This is one face of a sandwich fin that braces a satellite's instrument tower sideways on its bench. Two alike faces are bonded to a 25.4 mm honeycomb core.

Datum is the corner where tower wall and bench meet, x outward and y up. Angle cleats with 38 mm legs, each 300 mm long, are bonded on: two along the tower edge, centred at y = 678 and 1,278 mm, and one along the bench, centred at x = 220 mm. A cable bush for a 44 mm hole sits at x = 70, y = 100 mm. The bench ends at x = 530 mm, the tower at y = 3,318 mm.

Under 1.5 g across, count on 0.5 kN sideways at the upper cleat. Our laser's table takes 2,500 x 1,250 mm. Four faces a year.

The push at the upper cleat makes 0.5 kN x 1.28 m = 640 N m at the bench and nothing above that cleat. So the fin is widest at its foot and tapers upward: 440 mm along the bench, 20 mm at the top. The foot cleat needs 370 mm of that width.

With two skins of 1.9 mm, the section at the foot has a modulus of 123,000 mm3, and the stress is about 5 MPa. I use 6061-T6 sheet, laser cut in one piece. At 2,380 mm high it fits the table, so there is no weld to dress before bonding.

The sloping edge ends in 20 mm flats at both ends, as a sharp point would bend in handling. The 44 mm hole for the bush is the only opening. All cleats are bonded on, so the face needs no screw holes, and one pattern serves both faces of both fins.

CAD program (CadQuery, mm):

```python
"""Side fin skin."""

import cadquery as cq

SKIN = 1.9
HARNESS_PORT_D = 44
SIDE_FIN = (440, 2380)
TIP = 20
FIN_PORT = (70, 100, HARNESS_PORT_D)


def fin(size):
    return [(0, 0), (size[0], 0), (size[0], TIP), (TIP, size[1]), (0, size[1])]


x, y, d = FIN_PORT
result = (
    cq.Workplane("XY")
    .polyline(fin(SIDE_FIN))
    .close()
    .moveTo(x, y)
    .circle(d / 2)
    .extrude(SKIN)
)
```
